The rear wall of a desktop tower has to come off whenever the battery is changed or the cords behind it are set. Datum: middle of the bottom edge, x across, z up.

- Tower: 89 mm wide and 165 mm high. Its side walls are 5 mm thick, with open slots for the back at z 13.65–41.35, 68.65–96.35 and 123.65–160.1.
- Floor, middle shelf and top each reach into the back with a tab at x ±13.4, 5 mm thick, from z 0, 104.4 and 160.
- M3 nuts wait in two shelves at (22.5, 35.5) and (−22.5, 145.5).
- A slide switch sits at (−21, 95): body 16 × 8 mm, M2.5 screws 26 mm apart.
- A battery keeper 5 mm thick is fixed to the inside at x 17.5–27.5, z 57.7–62.7.
- It must draw off squarely by hand. Loads are finger forces only.
- Ten a year.

A panel that is often removed must locate itself and not bind. Laser-cut 5 mm birch plywood gives both from one outline. Three tabs a side drop into the walls' slots and set the height. Between the tabs, the panel stands 0.3 mm clear of each wall.

Slots for the three shelf tabs keep the middle in place, so two screws are enough. They sit diagonally opposite each other, in 3.4 mm holes.

Pulling at one edge would jam the tabs. A 16 mm finger hole at x 0, z 80, close to mid-height, lets one finger draw the panel straight back.

The switch body has 0.2 mm of room on each side in its window, and its two 2.7 mm screw holes are drilled. The keeper's slot is closed all round, so the keeper can be glued in and comes away with the back.

The model, in CadQuery:

```python
"""Back, lying on its outer face: the brief's z is y here, and the inside is up."""

import cadquery as cq

PLY = 5  # 5 mm birch plywood; each sheet is gauged before it is cut, and sanded down to size if it is over
PLAY = 0.2  # added to each slot's length and width: the shelf tabs slide in dry, the keeper is glued
WIDTH, DEPTH, HEIGHT = 89, 139, 165
INNER = WIDTH - 2 * PLY
BACK_Y = DEPTH - PLY
LOWER_Z, MIDDLE_Z, UPPER_Z, TOP_Z = 33, 104.4, 143, HEIGHT - PLY  # undersides of the shelves and the top
HIGH_TAB = BACK_Y / 5
BACK_TAB = HEIGHT / 6
BACK_TABS = [(0.5 * BACK_TAB, 1.5 * BACK_TAB), (2.5 * BACK_TAB, 3.5 * BACK_TAB), (4.5 * BACK_TAB, TOP_Z)]
REAR_TAB = (-HIGH_TAB / 2, HIGH_TAB / 2)  # across the middle of the back
BACK_SCREW_X = 22.5
BACK_HOLE_D = 3.4
BACK_SCREWS = [(BACK_SCREW_X, LOWER_Z + PLY / 2), (-BACK_SCREW_X, UPPER_Z + PLY / 2)]
BACK_PLAY, FINGER_HOLE = 0.3, (0, 80, 16)  # at each side of the back; in its middle, to draw it off squarely
BATTERY_TOTAL = 51.7
BATTERY_AT = (22.5, 108)
KEEPER_Z = PLY + BATTERY_TOTAL + 1
KEEPER_TAB = 10
SWITCH_AT = (-21, 95)
SWITCH_BODY = (16, 8, 9)
SWITCH_PITCH = 26
SWITCH_HOLE_D = 2.7


def panel(spans, slots=(), windows=(), holes=()):
    """A plywood panel, lying flat: its field with tabs, less slots, windows and round holes (x, y, d)."""
    part = cq.Workplane("XY")
    for x0, x1, y0, y1 in spans:
        part = part.moveTo((x0 + x1) / 2, (y0 + y1) / 2).rect(x1 - x0, y1 - y0).extrude(PLY)
    for x0, x1, y0, y1 in slots:
        part = part.moveTo((x0 + x1) / 2, (y0 + y1) / 2).rect(x1 - x0 + PLAY, y1 - y0 + PLAY).cutBlind(PLY)
    for x0, x1, y0, y1 in windows:
        part = part.moveTo((x0 + x1) / 2, (y0 + y1) / 2).rect(x1 - x0, y1 - y0).cutBlind(PLY)
    for x, y, d in holes:
        part = part.moveTo(x, y).circle(d / 2).cutBlind(PLY)
    return part


def around(centre, width, height):
    return (centre[0] - width / 2, centre[0] + width / 2, centre[1] - height / 2, centre[1] + height / 2)


KEEPER_SLOT = (BATTERY_AT[0] - KEEPER_TAB / 2, BATTERY_AT[0] + KEEPER_TAB / 2)
SWITCH_SCREWS = [(SWITCH_AT[0] + side * SWITCH_PITCH / 2, SWITCH_AT[1]) for side in (-1, 1)]

spans = [(BACK_PLAY - INNER / 2, INNER / 2 - BACK_PLAY, 0, HEIGHT), *[(-WIDTH / 2, WIDTH / 2, a, b) for a, b in BACK_TABS]]
slots = [*[(*REAR_TAB, z, z + PLY) for z in (0, MIDDLE_Z, TOP_Z)], (*KEEPER_SLOT, KEEPER_Z, KEEPER_Z + PLY)]
windows = [around(SWITCH_AT, SWITCH_BODY[0] + 0.4, SWITCH_BODY[1] + 0.4)]
holes = [FINGER_HOLE, *[(x, z, SWITCH_HOLE_D) for x, z in SWITCH_SCREWS], *[(x, z, BACK_HOLE_D) for x, z in BACK_SCREWS]]

result = panel(spans, slots, windows, holes)
```
